At the middle of a three-jaw gripper's face, a cover keeps chips off the drive and retains three sprung posts, which push outward with up to 2.5 N each. Measured from the jaw face, the drive comes up to 1.3 mm below it; the jaws at 0, 120 and 240° lie 1.2 mm below it inside radius 14 mm and stand 1.2 mm above it outside that radius, and fingers sweep inward at that upper level. The posts stand at radius 16.25 mm, midway between the jaws, with 7.92 mm shoulders to be caught 1 mm below the face and thinner ends that pass through bushes of 6.94 mm outside diameter; the maker needs 600 covers a year. The housing has a seat for the cover, 1 mm deep, and in it three M2.5 threads at radius 9.5 mm, at the posts' angles.

The cover has to fit between the moving jaws and still reach the posts, which makes it a triangle with its corners at the posts. It is laser cut from 2 mm 7075 sheet, then drilled, reamed and anodised.

The corners have a 5 mm radius about the posts. The sides then lie 13.1 mm from the axis, inside the jaws' raised faces at 14 mm.

Set 1 mm into the housing, the plate leaves 0.3 mm over the drive and 0.2 mm over the jaws' inner ends. Its top is 1 mm proud, so fingers pass 0.2 mm above it. A 0.5 mm chamfer breaks the upper edge.

The 7 mm holes take the bushes and are smaller than the post shoulders, which they catch. Three countersunk M2.5 screws at radius 9.5 mm hold the plate with flush heads.

The part in CadQuery (millimetres):

```python
"""Centre cover; z runs from its outer face, 1 mm above the jaw face, into the housing."""

import math
import cadquery as cq

LOBE_ANGLES = (60, 180, 300)  # posts and cover screws, midway between the jaws
EDGE = 0.5  # chamfer of the large edges
LID_T = 2
LID_CORNER_R = 5
LID_SCREW, LID_SCREW_R = (2.5, 6), 9.5
POST_R = 16.25
BUSH_D = 7
FLAT_HEAD = {2: (3.8, 1.3, 2.2), 2.5: (4.7, 1.5, 2.7), 3: (6, 2, 3.4)}
HEAD_RIM = 0.2  # the head's plain edge, above its cone
HEAD_SINK = 0.05  # under a flush face


def sink_d(thread, sunk=HEAD_SINK):
    """Mouth of the countersink in which a screw's head lies that far under the face."""
    return FLAT_HEAD[thread][0] + 2 * (sunk + HEAD_RIM)


def lid_outline():
    """A triangle whose corners are rounded about the posts."""
    posts = [
        (POST_R * math.cos(math.radians(a)), POST_R * math.sin(math.radians(a)))
        for a in LOBE_ANGLES
    ]
    return cq.Workplane("XY").polyline(posts).close().offset2D(LID_CORNER_R)


lid = (
    lid_outline()
    .extrude(LID_T)
    .faces("<Z")
    .edges()
    .chamfer(EDGE)
    .faces("<Z")
    .workplane(origin=(0, 0, 0))
    .polarArray(POST_R, LOBE_ANGLES[0], 360, 3)
    .hole(BUSH_D)
    .faces("<Z")
    .workplane(origin=(0, 0, 0))
    .polarArray(LID_SCREW_R, LOBE_ANGLES[0], 360, 3)
    .cskHole(FLAT_HEAD[LID_SCREW[0]][2], sink_d(LID_SCREW[0]), 90)
)

result = lid
```
